- Toothed strip on the front of a vertical bar, along which a microscope's condenser is racked up and down. Heights count from the bar's lower end.
- Bar: flat front face, 12 mm wide, with M2 threads at 15.5 and 61.5 mm.
- Pinion: module 0.4, 15 teeth, 6 mm wide, axis 5.6 mm in front of the bar. It travels from 22 to 55 mm.
- The condenser slide straddles the strip with a channel 7.2 mm wide, whose floor is 4.6 mm in front of the bar. Its lower face must be stopped at 10.5 mm.
- A mirror may be fitted on a 5 mm pin, which goes on into a hole in the bar at 5.25 mm.
- The knob gives up to 60 N mm, or 20 N at the teeth.
- Dry indoor use, lightly greased; 300 needed a year.

Three jobs meet on this strip: drive, lower stop and mirror socket. One piece of brass, milled from flat, does them all.

The pinion's pitch line lies 5.6 - 3 = 2.6 mm from the bar. Adding 0.4 mm of tooth height makes the strip 3 mm thick. Its 32 tooth spaces cover 39 mm, some 3 mm more than the travel at each end.

The toothed part is 4.5 mm wide and runs freely in the 7.2 mm channel. Below it the strip widens to a 10 x 10.5 mm end, which catches the slide by 1.4 mm on each side. The inside corners have a radius of 1.3 mm: they reach 2.25 + 1.3 = 3.55 mm from the middle, just inside the channel's 3.6, so the slide lands on the flat shoulder.

The wide end also leaves 2.5 mm beside the 5 mm socket. Both M2 screws sit beyond the teeth, where their heads clear the pinion by 1.4 mm at the ends of its travel.

The model, in FreeCAD:

```python
"""Substage rack. Its square end is the lower stop, and an empty socket for the pin of a mirror; without one, a lamp stands in the gap of the microscope's foot.
The bar's lower end lies at z = -93, and its front face at y = 43; the teeth face -y."""

import math

import FreeCAD as App
import Part
from FreeCAD import Vector

CLEAR = {1.6: 1.8, 2: 2.3, 2.5: 2.8, 3: 3.4, 4: 4.5, 5: 5.5}
BAR_Y = 43
BAR_END = -93
MODULE = 0.4
TEETH = 15
PINION_R = MODULE * TEETH / 2
SUB_RACK_W, SUB_RACK_T, SOCKET_W, SOCKET_H, SOCKET_D = 4.5, 3, 10, 10.5, 5
SUB_RACK_SCREWS, SUB_GAPS = (-77.5, -31.5), range(-26, 6)
SUB_PINION = (0, BAR_Y - SUB_RACK_T + MODULE - PINION_R, -41)
RACK_W = 6
Y, Z = Vector(0, 1, 0), Vector(0, 0, 1)


def rack_gaps(module, gaps, pitch_line, along, up):
    """Tooth spaces; number 0 lies at the point pitch_line."""
    half = lambda h: math.pi * module / 4 + h * math.tan(math.radians(20))
    low, high = -1.25 * module, 1.1 * module
    corners = [(half(low), low), (half(high), high), (-half(high), high), (-half(low), low)]
    across = along.cross(up)
    points = [pitch_line + along * u + up * v - across * RACK_W for u, v in corners]
    gap = Part.Face(Part.makePolygon(points + points[:1])).extrude(across * (2 * RACK_W))
    return [gap.translated(along * (k * math.pi * module)) for k in gaps]


SUB_PITCH_LINE = Vector(*SUB_PINION) + Y * PINION_R

front, shoulder = BAR_Y - SUB_RACK_T, BAR_END + SOCKET_H
side = [(SOCKET_W / 2, BAR_END), (SOCKET_W / 2, shoulder), (SUB_RACK_W / 2, shoulder), (SUB_RACK_W / 2, -28)]
points = [Vector(x, front, z) for x, z in side + [(-x, z) for x, z in reversed(side)]]
rack = Part.Face(Part.makePolygon(points + points[:1])).extrude(Y * SUB_RACK_T)

# inner corners between the shoulders and the rack
corners = [
    e for e in rack.Edges
    if abs(abs(e.CenterOfMass.x) - SUB_RACK_W / 2) < 1e-4
    and abs(e.CenterOfMass.z - shoulder) < 1e-4
]
rack = rack.makeFillet(1.3, corners)

cuts = rack_gaps(MODULE, SUB_GAPS, SUB_PITCH_LINE, Z, -Y)
cuts.append(Part.makeCylinder(SOCKET_D / 2, SUB_RACK_T, Vector(0, front, BAR_END + SOCKET_H / 2), Y))
for z in SUB_RACK_SCREWS:
    cuts.append(Part.makeCylinder(CLEAR[2] / 2, SUB_RACK_T, Vector(0, front, z), Y))

result = rack.cut(cuts)
Part.show(result)
```
